Front top plate of a welding cell's base, welded onto a tube frame. Origin: middle of the front edge, x along it, y rearward, in mm.

- Covers 2,400 x 1,400. Tubes 60 wide lie under x ±250, ±970, ±1,170, and one under the front edge, y 0 to 60.
- Lift at (0, 810), 1.7 kN: a 95.5 square cylinder and four 32 bushes on 360 x 140 pass through; M8 on 200 x 170.
- Conveyor: M6 from below at x ±190, ±310, ±640, ±910, y 295 and 1,325, with scatter along x.
- Gantry feet (±1,050, 210): M12 from above, 144 x 80, held in tapped pads 15 thick that are welded on this plate; the tips may reach into the plate, but not below it, as a tube closes the holes at x ±978.
- Pallet stop (290, 810): M6, 70 apart in y.
- Chain, 69 x 12, at (−1,085, 1,270).
- Cabin: M8 at x ±700, ±900, y 90; M4 at x −450, ±30, 515, 575, y 42.
- Sensors (90, 542), (278, 542): M4, 44 apart in x.
- Covers: M5 at x ±590, y 545 and 1,075.
- Cable entries, 76: (±900, 200), (780, 170), (400, 640).

Many things bolt to this plate, so it is one 5 mm S235 sheet with every opening laser cut in the same setting. Their positions then agree without marking out.

The thickness follows from the small threads. Five millimetres gives M5 six turns and M4 seven, so those are tapped directly. M8 would get only four turns, so its holes are plain 9 mm, for nuts below. M6 and M12 holes are plain too.

- The conveyor screws pass through slots 6.6 mm wide with 2 mm of travel along the line, which takes up the scatter of a long row.
- The lift cylinder has a 110.5 mm square opening and each bush a 40 mm hole, so the lift can be shifted a little before it is tightened.
- The chain passes an 80 x 24 mm slot.

After tapping in a jig, the plate is welded to the tubes and powder coated.

CAD program (CadQuery, mm):

```python
"""Front deck."""

import cadquery as cq

BOTH = (-1, 1)


def span(size, middle=0):
    return middle - size / 2, middle + size / 2


def grid(xs, ys):
    return [(x, y) for x in xs for y in ys]


def shifted(points, dx, dy):
    return [(x + dx, y + dy) for x, y in points]


CLEAR = {3: 3.4, 4: 4.5, 5: 5.5, 6: 6.6, 8: 9, 10: 11, 12: 13.5}
SLOT_TRAVEL = 2  # in long sheets, for the scatter of a row of screws
CELL_W = 2400
DECK_T = 5
DECK_SEAM = 1400  # two plates, for the laser's table
LINE_W = 1060
LINE_FRONT = 280
LINE_Y = LINE_FRONT + LINE_W / 2
RAIL_SCREW_Y = 15
CELL_RAIL_SCREWS = (-910, -640, -310, -190, 190, 310, 640, 910)
ROLLER_PITCH = 180.8
CELL_ROLLERS = [ROLLER_PITCH * k for k in range(-6, 7)]
CHAIN_ROWS = (438, 460)
LIFT_BASE_SCREWS = grid(span(200), span(170))
LIFT_RODS = grid(span(360), span(140))
BUSH_D = 32
RAM_SIDE = 95.5
PALLET = (560, 678, 15)
STOP_AT = (PALLET[0] / 2 + 10.2, 0)
STOP_SCREWS = grid([0], span(70))
PALLET_EYES, PALLET_EYE_SCREWS = grid((90, PALLET[0] / 2 - 2), [-268]), grid(span(44), [0])
INFILL_X = 590
INFILL_SCREWS = grid([0], span(530))
STAND_X = 1050
LEG_Y = (210, 1880)
STAND_BOLTS = grid(span(144), span(80))
Y_TRAY_X = 900
CLEAT_X = (-900, -700, 700, 900)
CLEAT_BOLT_Y = 90
REBATE_SCREW = (-450, 42)
CATCH_X, CATCH_SCREWS = (0, 545), grid(span(60), [42])
SILL_SCREWS = [REBATE_SCREW] + [point for x in CATCH_X for point in shifted(CATCH_SCREWS, x, 0)]

DECK_WAYS = GANTRY_WAY, LEFT_WAY, CONSOLE_WAY, STOP_WAY = (Y_TRAY_X, 200), (-Y_TRAY_X, 200), (780, 170), (400, 640)
WAY_D = 76


def rounded_opening(x, y, width, height, radius):
    return (
        cq.Workplane("XY", origin=(x, y, 0))
        .rect(width, height)
        .extrude(DECK_T)
        .edges("|Z")
        .fillet(radius)
    )


ram_opening = rounded_opening(0, LINE_Y, RAM_SIDE + 15, RAM_SIDE + 15, 5)
chain_slot = rounded_opening(CELL_ROLLERS[0], LINE_Y + CHAIN_ROWS[1], 80, 24, 5)

lift_and_cleat_screws = shifted(LIFT_BASE_SCREWS, 0, LINE_Y) + grid(CLEAT_X, [CLEAT_BOLT_Y])
rail_screws = grid(CELL_RAIL_SCREWS, span(LINE_W - 2 * RAIL_SCREW_Y, LINE_Y))
eye_screws = [point for x, y in PALLET_EYES for point in shifted(PALLET_EYE_SCREWS, x, LINE_Y + y)]
infill_screws = [point for side in BOTH for point in shifted(INFILL_SCREWS, side * INFILL_X, LINE_Y)]
stand_bolts = [point for side in BOTH for point in shifted(STAND_BOLTS, side * STAND_X, LEG_Y[0])]

deck = (
    cq.Workplane("XY")
    .box(CELL_W, DECK_SEAM, DECK_T, centered=(True, False, False))
    .cut(ram_opening)
    .cut(chain_slot)
    .pushPoints(shifted(LIFT_RODS, 0, LINE_Y))
    .circle((BUSH_D + 8) / 2)
    .cutBlind(DECK_T)
    .pushPoints(lift_and_cleat_screws)
    .circle(CLEAR[8] / 2)
    .cutBlind(DECK_T)
    # Clearance slots along x; the screws' heads cover them.
    .pushPoints(rail_screws)
    .slot2D(SLOT_TRAVEL + CLEAR[6], CLEAR[6])
    .cutBlind(DECK_T)
    .pushPoints(shifted(STOP_SCREWS, STOP_AT[0], LINE_Y + STOP_AT[1]))
    .circle(CLEAR[6] / 2)
    .cutBlind(DECK_T)
    .pushPoints(eye_screws + SILL_SCREWS)
    .circle(4 / 2)
    .cutBlind(DECK_T)
    .pushPoints(infill_screws)
    .circle(5 / 2)
    .cutBlind(DECK_T)
    .pushPoints(stand_bolts)
    .circle(CLEAR[12] / 2)
    .cutBlind(DECK_T)
    .pushPoints(DECK_WAYS)
    .circle(WAY_D / 2)
    .cutBlind(DECK_T)
)

result = deck
```
